- Holds two liquid tanks upright on the rear deck of a tracked robot; they lift out for service.
- Each tank: 128 mm wide, 171 mm long, 358 mm high, with 42 mm radii on its upright edges and a 10 mm radius round its foot. Their centres are 106 mm left and right of the middle. Dividers on the tray's floor, 40 mm to each side, stop inward tipping.
- Datum: the middle of the tank row, at deck level. The deck has M5 threads 74 mm behind it, at 0 and 159 mm to each side.
- Joined to the tray's front, 90 mm ahead: two 20 mm square rack posts, 84 mm to each side, and two feet screwed to the deck, 159 mm to each side.
- Must stay within the 350 mm hull width.
- Both tanks full weigh 150 N. The robot works on 20 degree slopes and rough ground.
- Rain and spilled chemicals.
- 60 needed yearly.

A full tank has its centre about 179 mm up and tips sideways over the edge of its rounded foot, 54 mm out. That happens at atan(54/179), about 17 degrees, less than the slope. The tray therefore needs walls, and I make them 54 mm high.

It is one piece of 3 mm S235, laser-cut and folded on four sides, 348 by 180 mm outside. The inside length is 174 mm, which leaves each tank 1.5 mm at either end: loose enough to lift, too tight to rattle far. The corners stay open, so water runs out there and no corner has to be welded. Rows of slots lighten the walls.

Three 5.5 mm holes near the rear wall take the deck screws. These need button heads, 2.75 mm high: the outer two lie under the tanks' rounded corners, where a 5 mm cap head would touch. The front is held by the two feet that join it. The steel is thick enough to weld to them without burning through, and is powder-coated afterwards.

The part in CadQuery (millimetres):

```python
"""Tank tray. The middle of the tank row is at y = 265, and the deck at z = 0; -y is forward, z is up."""

import cadquery as cq

CLEAR = {3: 3.4, 4: 4.5, 5: 5.5, 6: 6.6, 8: 9, 10: 11, 12: 13.5}
EDGE_SCREW_X = 159
TRAY_SCREWS = [(x, 339) for x in (-EDGE_SCREW_X, 0, EDGE_SCREW_X)]
TRAY_HALF, TRAY_FRONT, TRAY_REAR, TRAY_H, TRAY_T = 174, 175, 355, 54, 3
TRAY_SLOT, TRAY_SLOT_PITCH, TRAY_SLOT_ZS, CHEEK_SLOT = (28, 7), 48, (17, 30, 43), (48, 9)


def channel(plane, span, high, thickness, run):
    """A sheet bent up at both sides, with the thickness as inside radius."""
    outside = 2 * thickness
    return (
        cq.Workplane(plane)
        .moveTo(-span / 2, high)
        .vLineTo(outside)
        .tangentArcPoint((outside, -outside))
        .hLineTo(span / 2 - outside)
        .tangentArcPoint((outside, outside))
        .vLineTo(high)
        .hLine(-thickness)
        .vLineTo(outside)
        .tangentArcPoint((-thickness, -thickness))
        .hLineTo(-span / 2 + outside)
        .tangentArcPoint((-thickness, thickness))
        .vLineTo(high)
        .close()
        .extrude(run / 2, both=True)
    )


def pan(width, length, high, thickness):
    """A tray with four flanges and open corners, standing on z = 0."""
    inset = 2 * thickness + 1.5
    sides = channel("XZ", width, high, thickness, length - 2 * inset)
    ends = channel("YZ", length, high, thickness, width - 2 * inset)
    return sides.union(ends)


TRAY_Y = (TRAY_FRONT + TRAY_REAR) / 2


def make_tank_tray():
    tray = pan(2 * TRAY_HALF, TRAY_REAR - TRAY_FRONT, TRAY_H, TRAY_T).translate((0, TRAY_Y, 0))
    for row, z in enumerate(TRAY_SLOT_ZS):
        tray = tray.cut(
            cq.Workplane("XZ")
            .center(0, z)
            .rarray(TRAY_SLOT_PITCH, 1, 6 + row % 2, 1)
            .slot2D(*TRAY_SLOT)
            .extrude(-2 * TRAY_REAR)
        )
    cheek_slots = (
        cq.Workplane("YZ")
        .pushPoints([(TRAY_Y - 42, 20), (TRAY_Y - 42, 40)])
        .slot2D(*CHEEK_SLOT)
        .extrude(2 * TRAY_HALF, both=True)
    )
    wide_cheek_slot = (
        cq.Workplane("YZ")
        .center(TRAY_Y + 42, 28)
        .slot2D(CHEEK_SLOT[0], 2 * CHEEK_SLOT[1])
        .extrude(2 * TRAY_HALF, both=True)
    )
    screw_holes = cq.Workplane("XY").pushPoints(TRAY_SCREWS).circle(CLEAR[5] / 2).extrude(TRAY_T)
    return tray.cut(cheek_slots).cut(wide_cheek_slot).cut(screw_holes)


result = make_tank_tray()
```
